Dust and spatter must stay out of the gap between a robot's wrist and its tool flange. The flange hangs on a force sensor, so whatever closes the gap must not carry load past it.

The wrist has a recess, 61 mm in diameter, whose floor runs inward to an open bore of 56 mm. The flange's flat face lies 2.1 mm from that floor; the visible gap between the two rims is 0.5 mm. They do not turn against each other, and move only by the sensor's tiny give. The flange comes off now and then for service. We need 50 a year, for IP54.

A solid rubber ring would seal, but it would be stiff enough to disturb the sensor. I choose closed-cell foam: it keeps out dust and splashes, and its small, steady push can be zeroed.

The ring is cut from 3 mm sheet. Closed to 2.1 mm it is squeezed by 30%, enough to follow both faces while it stays soft. It is 61 mm outside, so the recess's wall centres and holds it during assembly without glue. Inside it is 56.4 mm, 0.2 mm back from the edge of the open bore. That leaves a band 2.3 mm wide.

A plain flat ring needs only a simple knife, and a worn one is replaced whenever the flange is off. Whether it meets IP54 is to be tested.

The part in FreeCAD (millimetres):

```python
"""Flange seal."""

import FreeCAD as App
import Part
from FreeCAD import Vector

GASKET_THICK = 3
FLANGE_SEAL = (56.4, 61)


def make_flange_seal():
    bore, outside = FLANGE_SEAL
    seal = Part.makeCylinder(outside / 2, GASKET_THICK)
    return seal.cut(Part.makeCylinder(bore / 2, GASKET_THICK))


result = make_flange_seal()
Part.show(result)
```
